A toy drone has a lamp behind a window in each front corner. This part is the dark surround on the right, which hides the inside and lets the lamp look ahead.

Measure x outward to the right from the craft's middle, y toward the tail and z up from the ground. The window's corners, seen from ahead, are at (x, z) = (17.4, 41), (22.6, 36.8), (26.3, 38), (26.1, 43.75) and (17.4, 45.45), rounded 1.4 to 4 mm. It lies in a flat facet through (15.6, -77.1, 46.8), (27.6, -65.1, 46.8) and (18.1, -71.3, 31.5), and narrows by 1° a side toward the tail. The wall round it is 1.8 mm deep along y.

The lamp is 3 mm thick, on an axis along y at x = 22.8, z = 41.4. Its 3.8 mm flange faces forward at y = -61.8, and its tip is at y = -66. A circuit board's edge runs inboard, from x = 17.2 at y = -67.5 to x = 18.6 at y = -60.7. The part goes in from the front. Yearly need: 100,000.

Seen from outside, this should be a deep dark hole with a lamp in it, so I make it a funnel. It is moulded in dark ABS with a wall of 1.1 mm, which needs no paint and can be glued into the window. Inboard, just behind the seat, the wall thins to 0.9 mm, which ABS still fills over so short a way.

The front edge starts 1 mm behind the facet, measured along y like all depths here (0.7 mm square to the facet), so the window's own rim frames it. From there to 2.2 mm deep the outside follows the narrowing window with a few hundredths of play. The wall ends 1.8 mm deep, so only 0.8 mm of that length lies in the window. It centres the part and takes the glue, but the taper doesn't stop the part: the lamp's flange sets its depth.

Behind the seat the funnel shrinks to a smaller outline, which begins at x = 19.4. It therefore passes through the window from the front and stays outboard of the circuit board. Its flat back lies at y = -61.8, against the lamp's flange. A hole of 3.2 mm lets the 3 mm lamp through, and the lamp's tip stands 1.7 mm inside the funnel's mouth, 2.7 mm behind the facet.

The part in FreeCAD (millimetres):

```python
"""Eye socket right. Here x runs to the craft's left, so the finished part lies at negative x; y runs toward the tail and z up from the ground."""

import math
import FreeCAD as App
import Part
from FreeCAD import Vector

GAP = 0.1
ARC = -1  # marks the middle point of an arc in an outline; a positive third number rounds that corner
FOLD_STOP_Y = -17.7
CHIN_Z = 31.5
HOOD_TOP_Z = 46.8
HOOD_TOP = [(0, -79.2, ARC), (15.6, -77.1), (27.6, -65.1), (30.3, -27), (20.5, FOLD_STOP_Y)]
HOOD_FOOT = [(0, -71.9, ARC), (18.1, -71.3), (27.4, -62), (28.8, -27.6), (19.8, FOLD_STOP_Y)]
EYE = [(17.4, 41, 2), (22.6, 36.8, 4), (26.3, 38, 1.4), (26.1, 43.75, 1.6), (17.4, 45.45, 2.2)]  # x, z of the window in the corner facet
EYE_BACK = [(19.4, 40.2, 2), (22.7, 37.5, 3.4), (25.9, 38.5, 1.4), (25.8, 43.6, 1.6), (19.4, 44.85, 2)]  # x, z of the socket's back
EYE_SINK, EYE_SEAT, EYE_WALL = 1, 2.2, 1.1  # the socket begins so far behind the facet, and follows the window's outline up to its seat, just behind the wall
LAMP_AT, LAMP_D, LAMP_FLANGE = (22.8, -60.8, 41.4), 3, 1  # the foot of the lamp that looks ahead out of each eye


def corners_of(points):
    """Each corner with the directions to its two neighbours, and its radius."""
    for before, here, after in zip(points[-1:] + points[:-1], points, points[1:] + points[:1]):
        corner, radius = here
        yield corner, (before[0] - corner).normalize(), (after[0] - corner).normalize(), radius


def inset(points, by):
    """A counter-clockwise outline in x and z with every side moved inward."""
    moved = []
    for corner, back, ahead, radius in corners_of([(Vector(x, 0, z), radius) for x, z, radius in points]):
        first, second = Vector(back.z, 0, -back.x), Vector(-ahead.z, 0, ahead.x)
        spot = corner + (first + second) * (by / (1 + first.dot(second)))
        moved.append((spot, max(radius - by, 0.15)))
    return moved


def outline(points):
    """A closed wire through the points, with every corner rounded."""
    arcs = []
    for corner, back, ahead, radius in corners_of(points):
        half = back.getAngle(ahead) / 2
        run, sag = radius / math.tan(half), radius / math.sin(half) - radius
        arcs.append((corner + back * run, corner + (back + ahead).normalize() * sag, corner + ahead * run))
    edges = []
    for arc, following in zip(arcs, arcs[1:] + arcs[:1]):
        edges.append(Part.Arc(*arc).toShape())
        edges.append(Part.LineSegment(arc[2], following[0]).toShape())
    return Part.Wire(edges)


def eye_plane(behind=0):
    """The left corner facet of the hood, as its upper front corner and its normal; or that plane, moved so far toward the tail."""
    corner = Vector(*HOOD_TOP[1], HOOD_TOP_Z)
    along = Vector(*HOOD_TOP[2], HOOD_TOP_Z) - corner
    normal = along.cross(corner - Vector(*HOOD_FOOT[1], CHIN_Z))
    return corner + Vector(0, behind, 0), normal


def eye_section(by, behind):
    """The eye's outline on such a plane, with every side moved inward."""
    origin, normal = eye_plane(behind)
    spots = []
    for spot, radius in inset(EYE, by):
        y = (origin - spot).dot(normal) / normal.y
        spots.append((spot + Vector(0, y, 0), radius))
    return outline(spots)


def eye_funnel(wall=0):
    """The socket's outer body, or the room that lies this far inside it."""
    back_y = LAMP_AT[1] - LAMP_FLANGE - wall
    back = outline([(spot + Vector(0, back_y, 0), radius) for spot, radius in inset(EYE_BACK, wall)])
    sections = [eye_section(wall + GAP / 2, EYE_SINK - wall / 10), eye_section(wall + GAP, EYE_SEAT), back]
    return Part.makeLoft(sections, True, True)


def make_eye_socket_left():
    """A deep funnel behind the window's rim; the lamp stands through its back."""
    socket = eye_funnel().cut(eye_funnel(EYE_WALL))
    hole = Part.makeCylinder((LAMP_D + 0.2) / 2, LAMP_FLANGE + EYE_WALL + GAP, Vector(*LAMP_AT), Vector(0, -1, 0))
    return socket.cut(hole)


def make_eye_socket_right():
    return make_eye_socket_left().mirror(Vector(0, 0, 0), Vector(1, 0, 0))


result = make_eye_socket_right()
Part.show(result)
```
